A lift cylinder pushes on two lugs welded to the front of an 8 mm steel wall, 23 mm either side of its middle, and because the cylinder stands ahead of the wall the lugs also try to tilt it. At the relief valve's 31 kN this gives a push of 7 kN into the wall at the lugs' upper end and an equal pull at the lower, square to the wall, which this part must carry at each height to side walls 680 mm apart. The battery stands 41 mm behind the wall and is hoisted out past the part, and two 11 mm battery leads with rubber bushes rise past the upper height only, 242 mm either side of the middle, 15 mm behind the wall; 400 a year.

The wall alone would fail. Half the 7 kN at 317 mm from each side wall gives 1.1 kN m, and a 120 mm strip of 8 mm plate would see about 870 MPa.

A flat bar stood on edge behind the wall adds depth where it counts. It is 30 mm deep and 15 mm thick, and spans the full 680 mm. Together with that strip of wall it brings the stress to about 210 MPa, so I choose S355. The 30 mm depth leaves 11 mm to the battery.

The bar is laser cut and welded to the front wall and both side walls. Two 16 mm holes pass the leads with their bushes. They lie 98 mm from the ends, where the bending has fallen to under a third. Both heights use the same piece, although only the upper one carries leads.

The part in OpenSCAD (millimetres):

```openscad
// Wall rib. Carries the lift lugs' moment across to the side walls.

$fn = 96;

SIDES = [-1, 1];
BODY_HALF = 346;
WALL_T = 6;
BOX_HALF = BODY_HALF - WALL_T;
RIB_W = 30;
RIB_T = 15;
LOOP_X = 152;
POWER_LOOP = [90, 790];
RIB_LEAD = 16;
RIB_LEAD_X = LOOP_X + POWER_LOOP[0];

module holes(diameter, points) {
    for (p = points)
        translate(p)
            circle(d = diameter);
}

module rib() {
    linear_extrude(height = RIB_T)
        difference() {
            translate([-BOX_HALF, 0])
                square([2 * BOX_HALF, RIB_W]);
            holes(RIB_LEAD, [for (s = SIDES) [s * RIB_LEAD_X, RIB_W / 2]]);  // the battery's leads rise through the upper rib, out of its way
        }
}

rib();
```
